This is the lower of two plates that form the hub of a small quadcopter. Arms are clamped between the plates; the landing legs hang from this one. Positions are from the hub's centre, x to the side.

- Arm clamps: M3 screws on the four 45° lines, at 40.5 and 60 mm out, 10.5 mm each side of the line.
- Posts below: M2.5 screws at 35 mm on the same lines.
- Power board: M3, 30.5 mm square.
- Each leg bracket: M3 screws at x 23.5, y ±12.5 and x 50.5, y ±23; 3.1 mm locating pegs at x 23.5 and 50.5, y 0. The leg's end bears on the plate at x 37.
- Propellers sweep in to 73 mm on the 45° lines; stay clear in plan.
- Leads pass near the centre, straps at front and rear.
- Loads: 138 N at an outer clamp; 5.8 N m from a leg, any horizontal direction, plus 1.2 N m sideways from a landing's weight.
- Light; 2,000 a year.

The leg's moment bends this plate in any direction, so I want stiffness both along the sides and along the arms at little mass. Carbon-epoxy sheet, 1.6 mm thick, with plies at 0-90 and 45°, gives that. Routing suits 2,000 flat pieces and needs no tool.

The blank is a 110 mm square, which leaves 2.9 mm of sheet outside the outer bracket holes. Its corners would reach 78 mm, under the propellers, so a 136 mm circle trims them to 68 mm. The outer clamp holes still have 3.5 mm of sheet between them and the nearest edge.

Four leaf-shaped windows and a 5 mm centre hole pass the leads. The windows' tips are rounded to 1.1 mm for a 2 mm cutter. Strap slots, 3 mm wide, lie only at front and rear: at the sides they would cut the sheet on which the legs stand. An 11 mm hole lies between the clamps of each arm. All M3 holes and peg holes are 3.2 mm, so one drill makes them.

CAD program (build123d, mm):

```python
"""Bottom plate."""

from math import radians, tan
from build123d import *

SHEET = 1.6
SKID_D = 10
M3_HOLE = 3.2
POST_HOLE = 2.7
ARM_ANGLES = (45, 135, 225, 315)
ROOT_CLAMPS = (40.5, 60)  # from the hub's centre; the inner one clears the posts' screw heads
CLAMP_PITCH = 21
HUB, HUB_CORNER_D, HUB_CORNER_R = 110, 136, 3
HUB_SLOT_W = 3
HUB_SLOTS = ((26, 26), (34, 30), (42, 36), (50, 42))  # distance from the centre, length
ARM_WINDOW_D = 11
BOTTOM_LEAF = dict(web=3, size=11, inner=6, outer=8, centre=5)
ROUTER_R = 1.1  # the cutter rounds the tips of the windows
BOARD_PITCH = 30.5  # standard 30.5 x 30.5, M3, for the power board, which is screwed on from below; the flight controller is strapped to the upper deck
POST_AT = 35  # on the arms' lines
GEAR_H = 170  # underside of the hub to underside of the skid tube
TRACK, SPLAY = 188, 19
FOAM_D = 19
FLANGE_SCREWS = ((23.5, 12.5), (50.5, 23))  # and their mirror images
SKID_Z = FOAM_D / 2
HUB_Z = SKID_Z - SKID_D / 2 + GEAR_H
SOCKET_X = TRACK / 2 - (HUB_Z - SKID_Z) * tan(radians(SPLAY))
FLANGE_HOLES = [(x - SOCKET_X, side * y) for x, y in FLANGE_SCREWS for side in (-1, 1)]
PILOTS = [(x - SOCKET_X, 0) for x, _ in FLANGE_SCREWS]


def on_arms(radius):
    """One place on each arm's line."""
    return PolarLocations(radius, len(ARM_ANGLES), ARM_ANGLES[0])


def hub_blank(leaf):
    """What both hub plates share: outline, clamp and post holes, wire windows."""
    with BuildSketch() as window:
        with Locations((leaf["web"] / 2, leaf["web"] / 2)):
            Rectangle(leaf["size"], leaf["size"], align=Align.MIN)
        along, across = Axis((0, 0, 0), (1, 1, 0)), Axis((0, 0, 0), (1, -1, 0))
        fillet(window.vertices().sort_by(along)[0], leaf["inner"])
        fillet(window.vertices().sort_by(along)[-1], leaf["outer"])
        first, *_, last = window.vertices().sort_by(across)
        fillet([first, last], ROUTER_R)
    with BuildSketch() as blank:
        Rectangle(HUB, HUB)
        Circle(HUB_CORNER_D / 2, mode=Mode.INTERSECT)
        fillet(blank.vertices(), HUB_CORNER_R)
        for radius in ROOT_CLAMPS:
            with on_arms(radius), GridLocations(0, CLAMP_PITCH, 1, 2):
                Circle(M3_HOLE / 2, mode=Mode.SUBTRACT)
        with on_arms(POST_AT):
            Circle(POST_HOLE / 2, mode=Mode.SUBTRACT)
        with on_arms(sum(ROOT_CLAMPS) / 2):
            Circle(ARM_WINDOW_D / 2, mode=Mode.SUBTRACT)
        Circle(leaf["centre"] / 2, mode=Mode.SUBTRACT)
        with PolarLocations(0, 4):
            add(window.sketch, mode=Mode.SUBTRACT)
    return blank.sketch


blank = hub_blank(BOTTOM_LEAF)
with BuildPart() as plate:
    with BuildSketch():
        add(blank)
        for distance, length in HUB_SLOTS:
            with PolarLocations(distance, 2, 90):
                SlotOverall(length, HUB_SLOT_W, rotation=90, mode=Mode.SUBTRACT)
        with GridLocations(BOARD_PITCH, BOARD_PITCH, 2, 2):
            Circle(M3_HOLE / 2, mode=Mode.SUBTRACT)
        # Screw and pilot holes of the leg sockets
        with PolarLocations(SOCKET_X, 2), Locations(*FLANGE_HOLES, *PILOTS):
            Circle(M3_HOLE / 2, mode=Mode.SUBTRACT)
    extrude(amount=SHEET)

result = plate.part
```
